Kitchen staff rinse down with a hand sprayer on a coiled hose. It hangs on the side of a cooking cabinet, and this part holds it.

- The panel is 1.2 mm stainless sheet, upright and flat. The hook is welded to it.
- The sprayer hangs upright, its axis 18 mm from the panel.
- It has a neck 12 mm in diameter and 8 mm long, between a head of 22 mm above and a grip of 14 mm below.
- It must come off outward with one hand.
- Somebody will pull the hose while the sprayer hangs: allow 100 N downward.
- Always wet, and wiped with detergent.
- 400 a year.

A small angle with an open slot does the job: the sprayer's head rests on it and the neck slides out at the front.

The slot is 13 mm wide. The 12 mm neck enters freely, while the 22 mm head overlaps the shelf by 4.5 mm on each side. The shelf is 28 mm wide, so each arm keeps 7.5 mm, and it reaches 30 mm from the panel.

I use 3 mm 304 sheet, laser cut with one bend. With 100 N on the neck, the bend sees 100 x 15 mm / 43 mm³ = 35 MPa, far below yield. The upright leg is 28 mm high and spreads the load over the thin panel. Bare stainless has no coating for the sprayer to rub off.

The two arms end 30 mm out from the panel, where hands reach for the sprayer and people pass. Square corners of 3 mm sheet could cut or bruise there, so all four are rounded to 3 mm and the edges are deburred.

The model, in CadQuery:

```python
"""Sprayer hook.

The origin lies on the sprayer's axis, level with the shelf's top. x points away from the panel, whose face is at x = -18, and z points up.
COLUMN_X[1] and SPRAYER_XYZ are the places of that face and of this origin in the cabinet.
"""

import cadquery as cq

PLATE = 3.04
COLUMN_X = (560, 760)
SPRAYER_XYZ = (778, 17, 1040)

back = COLUMN_X[1] - SPRAYER_XYZ[0]

part = (
    cq.Workplane("XZ")
    .moveTo(back, -28)
    .lineTo(back, -2 * PLATE)
    .tangentArcPoint((2 * PLATE, 2 * PLATE), relative=True)
    .lineTo(12, 0)
    .lineTo(12, -PLATE)
    .lineTo(back + 2 * PLATE, -PLATE)
    .tangentArcPoint((-PLATE, -PLATE), relative=True)
    .lineTo(back + PLATE, -28)
    .close()
    .extrude(14, both=True)
)

slot = (
    cq.Workplane("XY")
    .box(36.5, 13, PLATE, centered=(False, True, False))
    .edges("|Z")
    .fillet(6)
    .translate((-6.5, 0, -PLATE))
)
part = part.cut(slot)
part = part.edges("|Z").edges(">X").fillet(3)  # the arms' ends, where hands reach; deburr all edges

result = part
```
